The head body joins the throwing and aiming units of a table tennis launcher to its ball tube. Sizes are from the nip, where three wheels grip the 40 mm ball. The 45 mm tube ends 35 mm behind it. The wheels, 102 x 24 mm, have their centres 68.5 mm out: straight down, and 43 degrees above level on both sides. Each motor carrier lies flat 21.5 mm beside its wheel's plane, to the right of the lower wheel, seen from ahead, and under the upper ones. Its M5 screws sit 56 mm behind and 50.5 mm out, and 42 mm behind and 28.5 mm out. To set the grip it turns about the first, which brings its wheel's centre in to 66 mm out at the closest, 0.7 mm ahead of the nip. The aiming unit butts on 61.5 mm behind, with two M4 screws 42 mm above the ball line, 13.8 mm apart; servo plugs of 4 x 10 mm pass 35 mm above the line. A cable cover closes the rear at 65 mm, with three 2.9 mm thread-forming screws: two from behind, 24 mm above the line and 25 mm to either side, and one from the front, 28 mm below the line and 16 mm to the left, seen from ahead. A motor may be knocked with 50 N, 90 mm from its wheel's plane. 2,000 a year.

Everything here must keep its place relative to the ball line, so I make one stiff moulding in glass-filled PA6. A 3.5 mm flange square to the line carries the aiming unit in front and the cable cover behind. A sleeve round the line takes the tube, and three fins carry the motor carriers.

Sleeve and fins run along the ball line, so the mould opens that way without slides. The fins are 4 mm thick at the front and drafted by 0.5 degrees; the carriers lie on the drafted faces, and the wheels lean by the same half degree. A 0.8 mm pad thickens each fin to 5 mm for the 5 mm long M5 insert.

The sleeve's mouth is 50.6 mm across and ends 32 mm behind the nip. From its edge to a wheel's rim that leaves √((68.5 - 25.3)² + 32²) - 51 = 2.8 mm, and √((66 - 25.3)² + 32.7²) - 51 = 1.2 mm with the wheels set closest.

The tube's seat is cored, then bored to 45.1 mm. A 3 mm slit and an M4 screw at 0.8 N m clamp it with about 1,000 N. The cross holes are drilled in a jig.

The part in CadQuery (millimetres):

```python
"""Head body: x across, y above the ball line, z forward along it from the nip."""

import math
import cadquery as cq


def sin(angle):
    return math.sin(math.radians(angle))


def cos(angle):
    return math.cos(math.radians(angle))


def tan(angle):
    return math.tan(math.radians(angle))


BORE = 42  # the balls' way
DRAFT = 1
FINE_DRAFT = 0.5
SMALL_PILOT, SMALL_CLEAR, SMALL_BOSS = 2.4, 3.4, 6.5  # thread-forming screw 2.9
M4_CLEAR = 4.5
TUBE_D = 45
TUBE_END = -35  # along the ball line, from the nip
WHEEL_D = 102
WHEEL_GAP = 35
WHEEL_R = (WHEEL_D + WHEEL_GAP) / 2
UPPER_ANGLE = 43  # planes of the upper wheels, above level
CARRIER_Z = 21.5
PIVOT = (-56, -18)
LOCK = (-42, -40)
PIVOT_HOLE = 5.1
GAP_INSERT_D = 6
FIN_HOLES = [(PIVOT, PIVOT_HOLE), (LOCK, GAP_INSERT_D)]
FLANGE_Z, FLANGE_T = -65, 3.5
FLANGE_FRONT = FLANGE_Z + FLANGE_T
FLANGE_HALF = [(21, -48), (31, -7), (46, 13), (44, 30), (16, 51)]
MOUTH_Z, MOUTH_D, TUBE_SEAT = -32, 50.6, TUBE_D + 0.1
FIN_T, FIN_PAD, FIN_FRONT, FIN_REACH = 4, 1, -35, 57
CLAMP_SLIT, CLAMP_EAR, CLAMP_AT = 3, 5, (-31.5, -54)  # its screw takes 0.8 N m
BACK_SCREWS = [(-25, 24), (25, 24)]
BACK_LOW_SCREW = (-16, -28)
SPINE_SCREWS = [(side * 6.9, 42) for side in (-1, 1)]
SERVO_WAY, SERVO_WAY_SIZE = 35.2, (14, 5)  # slot that passes the servos' plugs
SPINE_LOW = 30
THROW_PLANES = [  # lower, left and right unit in the head body; the right one is the mirror of the left
    cq.Plane((0, -WHEEL_R, 0), (0, 0, 1), (1, 0, 0)),
    *[
        cq.Plane(
            (side * WHEEL_R * cos(UPPER_ANGLE), WHEEL_R * sin(UPPER_ANGLE), 0),
            (0, 0, -side),
            (side * sin(UPPER_ANGLE), -cos(UPPER_ANGLE), 0),
        )
        for side in (-1, 1)
    ],
]
HANDS = [1, 1, -1]
# For each fin: its turn about the ball line, and the sign of x on the carrier's side
FINS = [(180, -1), (90 - UPPER_ANGLE, -1), (UPPER_ANGLE - 90, 1)]
CENTRE = [(0, 0)]


def both_sides(half):
    return [*half, *[(-x, y) for x, y in reversed(half)]]


def oblong(x0, x1, y0, y1, root, tip, draft=FINE_DRAFT):
    """A block from the height root up to the height tip, narrowing by the draft."""
    return (
        cq.Workplane(origin=((x0 + x1) / 2, (y0 + y1) / 2, root))
        .rect(abs(x1 - x0), abs(y1 - y0))
        .extrude(tip - root, taper=draft)
    )


def pins(places, d, root, tip, draft=0):
    """Round bosses or holes along z, d across at their tip and wider toward the root by the draft."""
    high = abs(tip - root)
    start, way = cq.Vector(0, 0, root), cq.Vector(0, 0, 1 if tip > root else -1)
    if draft:
        pin = cq.Solid.makeCone(d / 2 + high * tan(draft), d / 2, high, start, way)
    else:
        pin = cq.Solid.makeCylinder(d / 2, high, start, way)
    return cq.Workplane().pushPoints(places).eachpoint(lambda loc: pin.moved(loc))


def pilots(places, d, start, end):
    """Cored holes for thread-forming screws, d across 5 deep."""
    return pins(places, d - 2 * (abs(end - start) - 5) * tan(FINE_DRAFT), start, end, FINE_DRAFT)


face, slope = CARRIER_Z - FIN_FRONT * tan(FINE_DRAFT), (FIN_FRONT - FLANGE_Z) * tan(FINE_DRAFT)
inner = face - FIN_T
ear = CLAMP_SLIT / 2 + CLAMP_EAR

body = (
    cq.Workplane(origin=(0, 0, FLANGE_Z))
    .polyline(both_sides(FLANGE_HALF))
    .close()
    .extrude(FLANGE_T, taper=DRAFT)
    .union(pins(CENTRE, MOUTH_D, FLANGE_Z, MOUTH_Z, DRAFT))
)

lock = WHEEL_R + LOCK[1]
fin_side = (
    cq.Workplane("YZ")
    .polyline([
        (12, FLANGE_Z),
        (FIN_REACH + 1, FLANGE_Z),
        (FIN_REACH, FIN_FRONT - 15),
        (FIN_REACH - 11, FIN_FRONT),
        (12, FIN_FRONT),
    ])
    .close()
    .extrude(30, both=True)
)
for turn, side in FINS:
    fin = (
        cq.Workplane("XZ")
        .polyline([
            (side * (inner - slope), FLANGE_Z),
            (side * (face + slope), FLANGE_Z),
            (side * face, FIN_FRONT),
            (side * inner, FIN_FRONT),
        ])
        .close()
        .extrude(70, both=True)
        .intersect(fin_side)
    )
    fin = fin.union(
        oblong(side * (inner - FIN_PAD - 0.1), side * (inner + 1), lock - 4.5, lock + 5.5, FLANGE_Z, FIN_FRONT - 1)
    )  # pad round the insert
    body = body.union(fin.rotate((0, 0, 0), (0, 0, 1), turn))

body = body.union(oblong(-ear - 0.15, ear + 0.15, CLAMP_AT[0] - 6, -20, FLANGE_Z, CLAMP_AT[1] + 7))
body = body.union(
    oblong(ear - 1, ear + 2.6, CLAMP_AT[0] - 6, CLAMP_AT[0] - 3.55, FLANGE_Z, CLAMP_AT[1] + 4)
)  # holds the clamp's nut
body = body.union(
    oblong(-2, 2, 20, SPINE_LOW, FLANGE_Z, FIN_FRONT)
)  # ledge under the aiming unit, whose underside lies 30 above the ball line

# The room for the upper tube, and the balls' way in front of it
body = (
    body.cut(pins(CENTRE, TUBE_SEAT, FLANGE_Z, TUBE_END))
    .cut(pins(CENTRE, TUBE_D - 0.5, FLANGE_Z, FLANGE_Z + 1.1, 45))
    .cut(pins(CENTRE, BORE, MOUTH_Z, TUBE_END, DRAFT))
)

# The clamp's slit, narrowing toward the flange
slit_front = CLAMP_SLIT / 2
slit_back = slit_front - (MOUTH_Z - FLANGE_Z) * tan(FINE_DRAFT)
slit = (
    cq.Workplane("XZ", origin=(0, -15, 0))
    .polyline([
        (-slit_back, FLANGE_Z),
        (slit_back, FLANGE_Z),
        (slit_front, MOUTH_Z),
        (-slit_front, MOUTH_Z),
    ])
    .close()
    .extrude(40)
)
body = body.cut(slit)

body = (
    body.cut(pins(SPINE_SCREWS, M4_CLEAR, FLANGE_Z, FLANGE_FRONT))
    .union(pins(BACK_SCREWS, SMALL_BOSS - 0.5, FLANGE_FRONT, FLANGE_Z + 14, FINE_DRAFT))
    .cut(pilots(BACK_SCREWS, SMALL_PILOT, FLANGE_Z, FLANGE_Z + 12))
    .cut(pins([BACK_LOW_SCREW], SMALL_CLEAR, FLANGE_Z, FLANGE_FRONT))
)

servo_way = (
    cq.Workplane()
    .placeSketch(cq.Sketch().rect(*SERVO_WAY_SIZE).vertices().fillet(1.5))
    .extrude(FLANGE_T, taper=FINE_DRAFT)
    .rotate((0, 0, 0), (1, 0, 0), 180)
    .translate((0, SERVO_WAY, FLANGE_FRONT))
)
body = body.cut(servo_way)

clamp_hole = cq.Workplane("YZ", origin=(0, *CLAMP_AT)).circle(M4_CLEAR / 2).extrude(ear + 1, both=True)
body = body.cut(clamp_hole)

hole_start = inner - FIN_PAD - 1
for plane, hand in zip(THROW_PLANES, HANDS):
    for (x, y), d in FIN_HOLES:
        fin_hole = (
            cq.Workplane(plane)
            .transformed(rotate=(0, hand * FINE_DRAFT, 0))  # lies on the fin's drafted face
            .workplane(offset=hole_start)
            .pushPoints([(hand * x, y)])
            .circle(d / 2)
            .extrude(CARRIER_Z + 1 - hole_start)
        )
        body = body.cut(fin_hole)

result = body
```
